Cleaners press this button cap with wet or gloved hands, on top of a floor robot. It works a small switch and keeps water off the circuit board.

Heights are from the board's upper face, on the switch's axis.
- The switch is 5 mm high and clicks after 0.25 mm.
- The cover has a round hole of 16.6 mm, from 7.9 up to the top surface at 12.4.
- Below the hole, a collar of the cover reaches down to 0.95. It is 18.6 mm inside and about 22.4 outside.
- The cap must stand 0.5 to 1 mm above the top surface, still be proud when pressed, and return by itself.
- Splash water and mild cleaning agents.
- Two in each robot: 4,000 a year.

One soft piece can be cap, return spring and seal together. Silicone stays elastic, and water and mild cleaners don't harm it. It is compression moulded.

The foot is a ring of 22 mm, 1.2 mm thick. The collar leaves it 0.95 mm, so it is squeezed by 0.25 mm and seals against the board. From there a sloping skirt, about 1 mm thick and 3 mm long, leads up to the cap. It is too stocky to buckle, but gives under the finger like a spring, at several newtons, and pushes the cap back.

The cap is 16 mm across, with 0.3 mm of play all round in its hole, and 13.2 mm high, so it stands 0.8 mm proud. A stem in the middle ends 0.15 mm above the switch, which therefore isn't pressed at rest. The click comes after 0.15 + 0.25 = 0.4 mm at the stem's tip. The stem, 5.55 mm long and about 15 mm² in section, gives too: with silicone of 50 Shore A (about 2.5 MPa) and a common switch of 1.6 N, by 1.6 × 5.55 / (2.5 × 15) = 0.24 mm. The cap is then 0.64 mm down and still about 0.15 mm above the surface, so the switch mustn't be much stiffer. The top is 2.5 mm thick, so that it doesn't dish.

CAD program (CadQuery, mm):

```python
"""Key. Silicone cap whose skirt stands on the key board and whose stem ends 0.15 over the switch, which clicks 0.25 further down."""

import cadquery as cq

LID_TOP = 241
KEY_D = 16
KEY_BOARD_Z, KEY_SWITCH_H = 227, 5

high, stem = LID_TOP + 0.8 - KEY_BOARD_Z - 1.6, KEY_SWITCH_H + 0.15
key = (
    cq.Workplane("XZ")
    .polyline([(11, 0), (11, 1.2), (9.1, 1.2), (KEY_D / 2, 4), (KEY_D / 2, high - 0.6), (KEY_D / 2 - 0.8, high), (0, high), (0, stem), (2, stem), (2.4, high - 2.5), (6.2, high - 2.5), (6.9, 3.8), (8, 1), (8, 0)])
    .close()
    .revolve(360, (0, 0, 0), (0, 1, 0))
)

result = key
```
